This bracket hangs a drone's 80 g stabilised camera under a metal sheet. Datum: yaw axis and sheet underside; y rearward, z up.

- Four rubber dampers at (±17, −12) and (±19, 22) grip a 1.4 mm plate through 4.5 mm holes; its top is at z = −6.8.
- Yaw motor: flange 19.4 mm across, 1.5 thick, rear flat at 8.9, top at −1.1, a 0.8 mm sensor board above. Its 22.6 mm rotor turns from −4 to −11.5. The sheet has a 28.4 mm window there.
- The rotor's arm, 12 mm wide, leaves rearward with its top at −8.8. Stop it somewhat beyond ±100°.
- The sheet's two hooks, x = ±26.8 to 28, open rearward: y from −0.4, z −12.2 to −3.2. They must catch the camera in a 1.5 m/s landing, not touch in flight.
- A front bar screws on at (±16.5, −21.7, −9.5), two 1.6 mm screws.

100,000 a year.

So many seats on one light part call for a moulding; PA6-GF30 keeps the thin plate stiff. Only the two front screw holes need a slide.

The plate is 1.4 mm thick, as the dampers demand, and cut back to a waist between them. Over the motor it rises into a dome 26.6 mm across, small enough to dip into the sheet's window when the bracket rises. Its wall round the rotor is about 1.3 mm. The motor's seat has a flat, so the motor can't go in turned.

Two wings, 2.4 mm thick, reach out to x = ±29.4, past the hooks. They float with 6 mm free below, 0.6 mm above and 1.2 mm in front, so the dampers work alone until a hard knock. How the wings take a 1.5 m/s landing must be tested.

Underneath, an arc-shaped rib covers 40° to each side of straight ahead. The arm meets its ends a little past 110°, before the wires are strained.

CAD program (CadQuery, mm):

```python
"""Gimbal bracket. Hangs on the four dampers and carries the yaw motor in its dome; the rib beneath stops the unpowered yaw arm before it tears the wires.
Its wings float in the sheet's hooks. Here the yaw axis stands at y = -60 (YAW_Y) and the sheet's underside at z = 111.5 (CARRIER_Z)."""

import math
import cadquery as cq

SIDES = (1, -1)  # left, right
COVE = 0.6
SMALL_PILOT = 1.3
CARRIER_Z = 111.5
YAW_Y = -60
YAW_Z = 110.4
HUB_D = 19.4
HUB_FLAT = 8.9
HUB_FLANGE = 1.5
SEAT_D = 19.5
SEAT_LIP = 2.5
CUP_D = 22.6
BRACKET_Z, GUARD_Y, GUARD_SCREW = (103.3, 104.7), (-83.2, -81.7), (16.5, 102)
YAW_STOP = (12.2, 14, 40)
DAMPERS = [(s * x, y) for s in SIDES for x, y in ((17, -72), (19, -38))]
DAMPER_NECK = 4.5
WING_Y, WING_T = -58, 2.4  # the bracket's two wings, near the line of the gimbal's weight
WING_X, WING_Z = (20, 25.6, 29.4), (105.3, 107.7, 110.3)  # a wing's knee, neck and tip; the tip's bottom and top, and the root's top


def sin(a):
    return math.sin(math.radians(a))


def cos(a):
    return math.cos(math.radians(a))


def tan(a):
    return math.tan(math.radians(a))


def corners(points):
    """Each corner of a closed outline with the directions in and out and its radius."""
    spots = [cq.Vector(p[0], p[1], 0) for p in points]
    for k, p in enumerate(points):
        here = spots[k]
        yield here, (here - spots[k - 1]).normalized(), (spots[(k + 1) % len(spots)] - here).normalized(), p[2] if len(p) > 2 else 0


def inset(points, by):
    """The anticlockwise outline moved inward, its corner radii with it."""
    moved = []
    for here, a, b, r in corners(points):
        spot = here + cq.Vector(-a.y - b.y, a.x + b.x, 0) * (by / (1 + a.dot(b)))
        moved.append((spot.x, spot.y, r - by * math.copysign(1, a.cross(b).z) if r else 0))
    return moved


def outline(points, z=0.0):
    """A closed wire through (x, y) or (x, y, corner radius)."""
    bends, up = [], cq.Vector(0, 0, z)
    for here, a, b, r in corners(points):
        half = math.degrees(a.getAngle(b)) / 2
        back = r * tan(half)
        middle = here + (b - a).normalized() * (r / cos(half) - r) + up if back > 1e-6 else None
        bends.append((here - a * back + up, middle, here + b * back + up))
    edges = []
    for (start, middle, end), following in zip(bends, [*bends[1:], bends[0]]):
        if middle is not None:
            edges.append(cq.Edge.makeThreePointArc(start, middle, end))
        if (following[0] - end).Length > 1e-6:
            edges.append(cq.Edge.makeLine(end, following[0]))
    return cq.Wire.assembleEdges(edges)


def oblong(x0, x1, y0, y1, r=0):
    return [(x0, y0, r), (x1, y0, r), (x1, y1, r), (x0, y1, r)]


def both_sides(points):
    """An outline from its +x half."""
    return [*points, *((-p[0], *p[1:]) for p in reversed(points) if p[0])]


def prism(points, z0, z1, draft):
    """The outline at z0, drawn to z1 and narrowing on the way by the draft angle."""
    end = inset(points, abs(z1 - z0) * tan(draft))
    return cq.Workplane(obj=cq.Solid.makeLoft([outline(points, z0), outline(end, z1)], True))


def peg(z0, z1, d, draft):
    """A cone on the yaw axis, of diameter d at z0, that narrows toward z1 by the draft angle."""
    length = abs(z1 - z0)
    return cq.Workplane(
        obj=cq.Solid.makeCone(
            d / 2,
            d / 2 - length * tan(draft),
            length,
            cq.Vector(0, YAW_Y, z0),
            cq.Vector(0, 0, math.copysign(1, z1 - z0)),
        )
    )


def stator_seat(back):
    """A counterbore with a flat for the hub's flange and the Hall board, and the lip that they stop on."""
    r = SEAT_D / 2
    past_flat = cq.Workplane(origin=(0, YAW_Y + HUB_FLAT + 0.05, YAW_Z - HUB_FLANGE)).box(
        2 * HUB_D, HUB_D, 2 * HUB_FLANGE, centered=(True, False, False)
    )
    return (
        cq.Workplane("XZ", origin=(0, YAW_Y, YAW_Z))
        .polyline([
            (0, back + 0.3),
            (r + 0.3, back + 0.3),
            (r + 0.05, back - 0.3),
            (r - 0.02, -HUB_FLANGE),
            (8.7, -HUB_FLANGE),
            (8.65, -SEAT_LIP - 0.2),
            (0, -SEAT_LIP - 0.2),
        ])
        .close()
        .revolve(360, (0, 0, 0), (0, 1, 0))
        .cut(past_flat)
    )


(low, top), (x, z) = BRACKET_Z, GUARD_SCREW
(knee, neck, tip), (under, over, root) = WING_X, WING_Z


def inside_corner(edge):
    """Whether an edge runs round the foot of the dome and wings, or where a wing meets the dome."""
    box, middle = edge.BoundingBox(), edge.Center()
    foot = box.zmin > top - 0.1 and box.zmax < top + 0.1 and box.xmax < tip + 1
    joint = 12 < abs(middle.x) < 14 and abs(middle.y - WING_Y) < 1.5 and middle.z > top
    return foot or joint


ridge = (
    cq.Workplane("XZ", origin=(0, WING_Y + WING_T, 0))
    .polyline([(0, low), (tip, low), (tip, over), (neck, over), (CUP_D / 2, root), (0, root)])
    .close()
    .extrude(2 * WING_T)
    .edges(cq.selectors.NearestToPointSelector((neck, WING_Y, over)))
    .fillet(3)
)
wing = prism(oblong(CUP_D / 2, tip, WING_Y - WING_T / 2, WING_Y + WING_T / 2, 0.6), low, root, 1).intersect(ridge)
wings = wing.mirror("YZ", union=True)

flange = [(16.2, WING_Y - 3, 1.5), (knee, WING_Y - 0.8), (knee, WING_Y + 0.8), (15.5, WING_Y + 3, 2)]
plan = both_sides([(20.5, GUARD_Y[1]), (21.6, -68, 4), *flange, (15.5, -50, 8), (23.6, -41, 3), (23.6, -33.4, 4), (14, -33.4, 3), (9, -43, 3)])

# what lies under the rising ends of the wings
under_wings = (
    cq.Workplane("XZ", origin=(0, WING_Y + 2 * WING_T, 0))
    .polyline([(knee, low - 1), (knee, low), (neck, under), (2 * tip, under), (2 * tip, low - 1)])
    .close()
    .extrude(4 * WING_T)
    .mirror("YZ", union=True)
)

# the plate, trimmed to its plan once dome and wings have their coves
plate = cq.Workplane(origin=(0, YAW_Y, low)).circle(3 * tip).extrude(top - low)
part = peg(low, YAW_Z + 0.8, 26.6, 1).union(wings).union(plate)
part = part.edges().filter(inside_corner).fillet(COVE)
part = part.intersect(prism(plan, low, CARRIER_Z, 1).union(wings)).cut(under_wings)

guard_lugs = (
    cq.Workplane(origin=(x - 1.9, GUARD_Y[1], z - 2))
    .box(3.8, -76.8 - GUARD_Y[1], low + 0.1 - (z - 2), centered=False)
    .mirror("YZ", union=True)
)

reach = 2 * YAW_STOP[1]
angles = [-90 - YAW_STOP[2] + 2 * YAW_STOP[2] * k / 3 for k in range(4)]
fan = [(0, YAW_Y), *((reach * cos(a), YAW_Y + reach * sin(a)) for a in angles)]
yaw_stop = (
    peg(low + 0.1, low - 1.3, 2 * YAW_STOP[1], 1)
    .intersect(prism(fan, low + 0.1, low - 1.3, 1))
    .cut(peg(low + 1, low - 3, 2 * YAW_STOP[0], -1))
)

damper_holes = cq.Workplane(origin=(0, 0, 100)).pushPoints(DAMPERS).circle(DAMPER_NECK / 2).extrude(10)
guard_pilots = (
    cq.Workplane("XZ", origin=(0, -76, 0))
    .pushPoints([(s * x, z) for s in SIDES])
    .circle(SMALL_PILOT / 2)
    .extrude(8)
)

result = (
    part.union(guard_lugs)
    .union(yaw_stop)
    .cut(stator_seat(0.8))
    .cut(peg(YAW_Z - SEAT_LIP, low - 1, CUP_D + 1.2, -1))
    .cut(damper_holes)
    .cut(guard_pilots)
)
```
